This cover closes the front half of a lifting robot between its body and its load plate. All heights are from the floor, distances from the robot's middle.

- Three standoffs end at 259: two lie 200 forward and 256 to each side, one 340 forward on the centre line. Each has an M4 thread.
- The body's ledge below is at 192; its screws lie up to 398 forward and 284 to each side, and must be covered.
- The load plate turns above, its underside at 285.
- A shroud round the lift rises 60 mm through the cover. It reaches 250 forward and 222 to each side, with R60 corners.
- A laser scanner, 80 mm square, stands 408 forward. It looks out between 223 and 275 and must see ahead and to both sides.
- Wheel arches, 128 in radius about the axle at 100, reach 32 mm in from the sides at 325.
- A rear half meets this one at the middle.

500 a year; no trimming.

The scanner's view shapes this cover. A low shoulder covers the body's ledge and stops at 222, 1 mm under the scanner's window. The higher crown is set back to 375 forward, with a niche behind the scanner, so the view ahead and to the sides stays open.

The crown ends at 268, 17 mm below the turning plate. Its opening leaves 4 mm all round the shroud, which can rise without rubbing. The sides are cut back 0.5 mm clear of the wheel arches, and the middle edge leaves 1 mm to the rear half.

Three wells sink the screw heads below the crown and rest on the standoffs. The wells are 11 mm across at the bottom, and 8 mm of that is flat inside the rounded corner, so the 7.6 mm heads of M4 button screws bear on flat plastic.

It is moulded upright in ABS, 3 mm thick. Skin and wells lean 2° and the niche 3°, so the tool needs no slide and every opening comes out finished. Rounded inner and outer corners keep the wall even. At the wheel arches the shoulder's top ends upright, 49 mm forward of the middle, where its wall is still whole. If it ran on to the arch's cut, 40 mm forward, it would thin to a feather edge of 18°, which fills badly and breaks. Cut back only 3 mm, to where the top is 1 mm thick, it would still run out at 35° on the shoulder's rounded edge. The notch this leaves is about 4 mm deep at most, with the wheel arch as its floor.

The part in FreeCAD (millimetres):

```python
"""Front upper cover."""

import math
import FreeCAD as App
import Part
from FreeCAD import Vector

FRONT, REAR, LEFT, RIGHT = -1, 1, -1, 1
SIDES = (LEFT, RIGHT)
HEIGHT = 300
STROKE = 60
BODY_PLAN = (475, 325, 800, 150)
SHOULDER_PLAN = (420, 305, 750, 140)
CROWN_PLAN = (375, 293, 3000, 128)
WALL, DRAFT, SEAM = 3, 2, 0.5
SHUT_OFF = 3  # lean of the edges at which a mould's halves shut on each other
COVER_WELL = 11
BAND_Z1 = 192
SHOULDER_Z, SHOULDER_EDGE, CROWN_Z, CROWN_EDGE = 222, 8, 268, 24
ARCH_OUT = 128
ARCH_DEPTH = 32
ARCH_NOTCH = 49  # from the middle to the shoulder's upright end, where the arch's cut has left its top wall whole
CROWN_SCREWS, CROWN_STANDOFF = [(200, 256), (200, -256), (340, 0)], 70
SHROUD_X = (-250, 196)
SHROUD_Y = 222
SHROUD_CORNER = 60
SHROUD_GAP = 4
WHEEL_D = 200
AXLE_Z = WHEEL_D / 2
DECK_T = 6
DECK_Z = BAND_Z1 - WALL
UNDER_DECK = DECK_Z - DECK_T
LASER_X = 408
LASER_BAY = (92, 6)
CLEAR = {3: 3.4, 4: 4.5, 5: 5.5, 6: 6.6, 8: 9}
UP = Vector(0, 0, 1)


def corner_centre(sizes):
    length, width, bow, corner = sizes
    return length - bow + math.sqrt((bow - corner) ** 2 - (width - corner) ** 2), width - corner


def plan(sizes, inset, z):
    """Straight sides, bowed ends and round corners."""
    length, width, bow, corner = sizes
    (x, y), r = corner_centre(sizes), corner - inset
    a = math.degrees(math.asin(y / (bow - corner)))
    return Part.Wire([
        Part.makeCircle(bow - inset, Vector(length - bow, 0, z), UP, -a, a),
        Part.makeCircle(r, Vector(x, y, z), UP, a, 90),
        Part.makeLine(Vector(x, y + r, z), Vector(-x, y + r, z)),
        Part.makeCircle(r, Vector(-x, y, z), UP, 90, 180 - a),
        Part.makeCircle(bow - inset, Vector(bow - length, 0, z), UP, 180 - a, 180 + a),
        Part.makeCircle(r, Vector(-x, -y, z), UP, 180 + a, 270),
        Part.makeLine(Vector(-x, -y - r, z), Vector(x, -y - r, z)),
        Part.makeCircle(r, Vector(x, -y, z), UP, 270, 360 - a),
    ])


def rounded_rectangle(x, length, width, corner, z):
    """A rectangle with round corners, its middle at x on the X axis."""
    u, v = length / 2 - corner, width / 2 - corner
    centres = [(x + u, v), (x - u, v), (x - u, -v), (x + u, -v)]
    arcs = [Part.makeCircle(corner, Vector(cx, cy, z), UP, 90 * i, 90 * i + 90) for i, (cx, cy) in enumerate(centres)]
    edges = []
    for arc, following in zip(arcs, arcs[1:] + arcs[:1]):
        edges += [arc, Part.makeLine(arc.Vertexes[-1].Point, following.Vertexes[0].Point)]
    return Part.Wire(edges)


def hull(sizes, z0, z1, edge, depth):
    """A drafted body on a plan with a round top edge, taken so deep under its skin."""
    top = z1 - depth
    lean = (top - z0) * math.tan(math.radians(DRAFT))
    body = Part.makeLoft([plan(sizes, depth, z0), plan(sizes, depth + lean, top)], True, True)
    return body.makeFillet(edge - depth, [e for e in body.Edges if e.CenterOfMass.z > top - 0.001])


def box(xs, ys, zs):
    """A block between two values of each axis."""
    return Part.makeBox(*(abs(b - a) for a, b in (xs, ys, zs)), Vector(min(xs), min(ys), min(zs)))


def blends(depth, wall=WALL):
    """Radii of a moulding's hollows and rims, taken so deep under its skin: half the wall inside each corner, a whole wall outside."""
    return (wall + depth) / 2, wall - depth / 2


def crossings(shape, a, b):
    """The shape's edges above the band where the skins of a and b cross."""
    skins = [Part.makeCompound(s.Shells) for s in (a, b)]
    edges = []
    for e in shape.Edges:
        middle = e.valueAt((e.FirstParameter + e.LastParameter) / 2)
        if middle.z > BAND_Z1 + WALL and all(skin.distToShape(Part.Vertex(middle))[0] < 0.01 for skin in skins):
            edges.append(e)
    return edges


def well(at, z, d, depth, top, radius):
    """A drafted pocket for a screw's head, taken so deep under its skin, with the edge of its floor rounded."""
    r, height = d / 2 + depth, top - z + depth
    pocket = Part.makeCone(r, r + height * math.tan(math.radians(DRAFT)), height, Vector(*at, z - depth))
    return pocket.makeFillet(radius, [e for e in pocket.Edges if e.CenterOfMass.z < z - depth + 0.001])


def pins(points, d, z0, z1):
    return [Part.makeCylinder(d / 2, z1 - z0, Vector(x, y, z0)) for x, y in points]


def arch_seats():
    """What the wheel arches take out of the covers, only as deep as the arches: what stays behind them backs their tops."""
    y = BODY_PLAN[1] - ARCH_DEPTH - SEAM
    arch = Part.makeCylinder(ARCH_OUT + SEAM, 800, Vector(0, -400, AXLE_Z), Vector(0, 1, 0))
    notches = [box((-ARCH_NOTCH, ARCH_NOTCH), (side * y, side * 400), (AXLE_Z, SHOULDER_Z + SEAM)) for side in SIDES]  # no feather edges on the shoulder
    return notches + [arch.common(box((-200, 200), (side * y, side * 400), (AXLE_Z, SHOULDER_Z + SEAM))) for side in SIDES]


def laser_bay(end, depth=0):
    """The room round a laser, from under its deck up past the crown, taken so deep under the covers' skin."""
    width, corner = LASER_BAY[0] + 2 * depth, LASER_BAY[1] + depth
    top = CROWN_Z + 1
    lean = (top - UNDER_DECK) * math.tan(math.radians(SHUT_OFF))
    foot = rounded_rectangle(end * LASER_X, width - 2 * lean, width - 2 * lean, corner - lean, UNDER_DECK)
    mouth = rounded_rectangle(end * LASER_X, width, width, corner, top)
    return Part.makeLoft([foot, mouth], True, True)


def shroud_plan(inset, z):
    return rounded_rectangle(sum(SHROUD_X) / 2, SHROUD_X[1] - SHROUD_X[0] - 2 * inset, 2 * (SHROUD_Y - inset), SHROUD_CORNER - inset, z)


def crown_screws(end):
    return [(end * x, y) for x, y in CROWN_SCREWS]


def upper_form(end, depth):
    """The solid under an upper cover's skin: a shoulder, and a crown with a niche behind the laser."""
    hollow, rim = blends(depth)
    crown = hull(CROWN_PLAN, BAND_Z1 + SEAM, CROWN_Z, CROWN_EDGE, depth)
    bay = laser_bay(REAR, depth)
    niched = crown.cut(bay)
    niched = niched.makeFillet(rim, crossings(niched, crown, bay))

    shoulder = hull(SHOULDER_PLAN, BAND_Z1 + SEAM, SHOULDER_Z, SHOULDER_EDGE, depth)
    form = niched.fuse(shoulder).removeSplitter()
    form = form.makeFillet(hollow, crossings(form, niched, shoulder))

    wells = [well(at, DECK_Z + CROWN_STANDOFF + WALL, COVER_WELL, depth, CROWN_Z + 1, hollow) for at in crown_screws(REAR)]
    sunk = form.cut(wells)
    sunk = sunk.makeFillet(rim, crossings(sunk, form, Part.makeCompound(wells)))
    return sunk if end == REAR else sunk.rotated(Vector(0, 0, 0), UP, 180)


end = FRONT

cover = upper_form(end, 0).cut(upper_form(end, WALL))
cover = cover.common(box((end * SEAM, end * 500), (-400, 400), (0, HEIGHT)))
cover = cover.cut([*arch_seats(), laser_bay(end)])
cover = cover.cut(Part.Face(shroud_plan(-SHROUD_GAP, SHOULDER_Z)).extrude(Vector(0, 0, STROKE)))
cover = cover.cut(pins(crown_screws(end), CLEAR[4], SHOULDER_Z, HEIGHT))

result = cover.removeSplitter()
Part.show(result)
```
